A dark plastic bezel on a network card gets a thin metallic trim plate.
- It lies in a recess 78.2 x 40.7 mm and 0.3 mm deep, with 1.1 mm corner radii, and must end flush. The recess begins 0.9 mm above the face's lower edge, from which heights count; x is from the middle.
- Leave free: the port window, 59.2 x 11 at height 12.775, with four notches 6.8 wide down to 6.2 at x ±7.125 and ±21.375; air slots 2.7 high at 31.7 and 27.5 (40.4 wide) and 22.5 (56.4 wide); two screw ferrules, 6.4 across, at x ±35.3, height 31.3; light guides 3 x 2 at x -26.475, -12.225, 2.025 and 16.275, height 3.6.
- Cover: holes 6.2 across at x ±25, height 31.5, and the bezel's hook windows near its upper and lower edges.
- Handled by technicians; 60,000 a year.

The plate is aluminium, 0.25 mm thick. A 0.3 mm plate would fill the recess with no room for glue: on a 0.05 mm adhesive film it would stand 0.05 mm proud, not flush. At 0.25 mm, plate and film together fill the 0.3 mm. The plate is pierced and blanked, then anodised against fingerprints and scratches, and glued in. The outline is 77.8 x 40.3 mm, which leaves 0.2 mm all round.

The openings are shaped to avoid slivers of metal. A round 7 mm hole for a ferrule would leave only 0.1 mm to the plate's side edge, so both holes run out through the edge as slots. The two upper air slots share one opening, 42.4 x 7.2 mm, because a strip between them would be just 1.2 mm wide and over 40 mm long. The third slot has its own opening, with 2 mm of metal above it.

The narrowest web left is 1.35 mm, under the light guides, and it is short. The areas over the screw heads and hook windows stay closed.

The part in CadQuery (millimetres):

```python
"""Overlay."""

import cadquery as cq

PITCH = 14.25
PORT_H = 8.95
PORT_X = [(k - 1.5) * PITCH for k in range(4)]
PORT_Z = 0.5
TRAY_Z = 2.2
VENT, VENT_PITCH, VENT_ROWS = 3, 4, ((31.7, 10), (27.5, 10), (22.5, 14))
STANDOFF_L = 4
BOARD_T = 1.6
BOARD_Z = TRAY_Z + STANDOFF_L
DECK = BOARD_Z + BOARD_T
FACE_W = 80
FACE_H = 42.5
FACE_R = 2
RIM = 1
OVERLAY_T = 0.25  # with 0.05 of adhesive film it fills the bezel's recess
WINDOW_W, WINDOW_H, NOTCH_W, NOTCH_Z = 59.2, 11, 6.8, 6.2
WINDOW_Z = DECK + PORT_Z + PORT_H / 2
LED_X = [x - 5.1 for x in PORT_X]
GUIDE_W, GUIDE_H, GUIDE_Z = 3, 2, TRAY_Z + 0.4
CAPTIVE_X = 35.3
CAPTIVE_Z = 31.3
FERRULE_D = 6.4


def rounded_plate(points, width, height, radius):
    """Rounded rectangles centred on the points, as thick as the overlay."""
    return (
        cq.Workplane("XZ")
        .pushPoints(points)
        .rect(width, height)
        .extrude(-OVERLAY_T)
        .edges("|Y")
        .fillet(radius)
    )


def port_window(width, height):
    """The port window, with the four notches in its lower edge."""
    notches = rounded_plate([(x, NOTCH_Z + 3 / 2) for x in PORT_X], NOTCH_W, 3, 0.5)
    return rounded_plate([(0, WINDOW_Z)], width, height, 0.5).union(notches)


def face_outline(inset):
    return rounded_plate([(0, FACE_H / 2)], FACE_W - 2 * inset, FACE_H - 2 * inset, FACE_R - inset)


(z1, short), (z2, _), (z3, long) = VENT_ROWS

captive_slots = (
    cq.Workplane("XZ")
    .pushPoints([(side * (CAPTIVE_X + 5 / 2), CAPTIVE_Z) for side in (-1, 1)])
    .slot2D(5 + FERRULE_D + 0.6, FERRULE_D + 0.6)
    .extrude(-OVERLAY_T)
)

result = (
    face_outline(RIM + 0.1)
    .cut(port_window(WINDOW_W, WINDOW_H))
    .cut(rounded_plate([(0, (z1 + z2) / 2)], short * VENT_PITCH + 2.4, z1 - z2 + VENT, 0.3))
    .cut(rounded_plate([(0, z3)], long * VENT_PITCH + 0.8, VENT, 0.3))
    .cut(captive_slots)
    .cut(rounded_plate([(x, GUIDE_Z + GUIDE_H / 2) for x in LED_X], GUIDE_W + 0.3, GUIDE_H + 0.3, 0.2))
)
```
